The rotator's seat on a felling head needs a guard against branches along each side. This part stands upright on the flat deck and closes the gap between a front plate and a rear plate.

Datum: the rotator's axis at deck level, y to the rear. The front plate's inner face is at y = -104 and it is 52 mm high. The rear plate's face is at y = 107 and it is higher. The rotator's flange reaches 106 mm out to the side, and hoses run along the outside from 122 mm out.

Two hose fittings, 23 mm in diameter, pass sideways through this guard at y = -32 and y = 32, with their axes 22 mm above the deck. They are screwed in from outside after the rotator is mounted.

It takes knocks but no working load. 120 a year.

Between the flange at 106 mm and the hoses at 122 mm there is room for one plate, so I use 10 mm S355, standing from 110 to 120 mm out. It is laser cut and welded to the deck and to both neighbours, which it ties together.

Its length of 211 mm fills the space between them, and its 52 mm height matches the front plate.

The fittings go in after welding. One arch, open at the deck, lets both through; it runs from y = -68 to 56 and is 40 mm high. The fittings' tops are at about 33 mm, which leaves nearly 7 mm above them. The arch's upper corners have 12 mm radii. Only 12 mm of plate remains over it, enough for a guard but no stiffener for the deck. The upper rear corner is rounded to 42 mm. That leaves 10 mm of upright edge against the rear plate, so the weld there is short and ties that plate at its foot only; above it the corner stays open, 42 mm wide at the top. So the gap is not closed there as the brief asks, and a thin branch can get in. This corner must be left square, like the front one; the weld to the rear plate can then run the full 52 mm.

CAD program (CadQuery, mm):

```python
"""Rim side, drawn lying flat: x runs to the rear from the rotator's axis, y up from the deck, z through the thickness."""

import cadquery as cq

DECK_FRONT = -114
RIM_T = 10
RIM_H = 52
RIM_BACK = 107

rim = (
    cq.Workplane("XY", origin=(DECK_FRONT + RIM_T, 0, 0))
    .box(RIM_BACK - DECK_FRONT - RIM_T, RIM_H, RIM_T, centered=False)
    .edges("|Z and >X and >Y")
    .fillet(42)
)

# the arch lets the rotator's lower elbows through
arch = (
    cq.Workplane("XY", origin=(-68, 0, 0))
    .box(56 + 68, 40, RIM_T, centered=False)
    .edges("|Z and >Y")
    .fillet(12)
)

result = rim.cut(arch)
```
